A patient sitting at a medical robot holds a soft handgrip on each side, and this part is the grip's stiff middle. It stands upright between the two level legs of a metal loop, whose inner faces are 128 mm apart; each leg is 6 mm thick and has a countersunk hole for an M6 x 16 screw on the grip's axis. A soft sleeve with a bore of 15.7 mm, 32 mm outside and 127 mm long, is pushed over it and must not turn in the hand. The patient may pull with 100 N at mid-height, indoors, and 60 are needed a year.

The part has to tie the loop's legs together, hold a sleeve and take 100 N across its middle. I take 16 mm bright bar of 6061 aluminium, so the outside needs no turning. The sleeve's 15.7 mm bore is then stretched by 0.3 mm and grips the bar.

Supported at both ends, the bar sees 100 x 128 / 4 = 3,200 N mm, or 8 MPa on its section modulus of 402 mm³. Strength doesn't set the diameter; the sleeve does.

The bar is sawn and faced to 128 mm, which sets the gap between the legs. Each end has an M6 thread 14 mm deep. The screws reach 10 mm into it once they have passed the leg. Chamfers of 0.5 mm lead the sleeve on.

The model, in FreeCAD:

```python
"""Grip core."""

import FreeCAD as App
import Part
from FreeCAD import Vector

PITCH = {2: 0.4, 2.5: 0.45, 3: 0.5, 4: 0.7, 5: 0.8, 6: 1, 8: 1.25}
GRIP_L = 128
GRIP_CORE = 16


def rod(d, z0, z1):
    return Part.makeCylinder(d / 2, z1 - z0, Vector(0, 0, z0))


def tapped(m, depth):
    """A blind thread; its core hole runs three pitches further."""
    core, end = m - PITCH[m], -depth - 3 * PITCH[m]
    tip = Part.makeCone(0, core / 2, 0.3 * core, Vector(0, 0, end - 0.3 * core))
    return rod(m, -depth, 0).multiFuse([rod(core, end, -depth), tip])


def make_grip_core():
    core = rod(GRIP_CORE, 0, GRIP_L)
    core = core.makeChamfer(0.5, [e for e in core.Edges if isinstance(e.Curve, Part.Circle)])
    thread = tapped(6, 14)
    core = core.cut(thread.rotated(Vector(0, 0, 0), Vector(1, 0, 0), 180))
    return core.cut(thread.translated(Vector(0, 0, GRIP_L)))


result = make_grip_core()
Part.show(result)
```
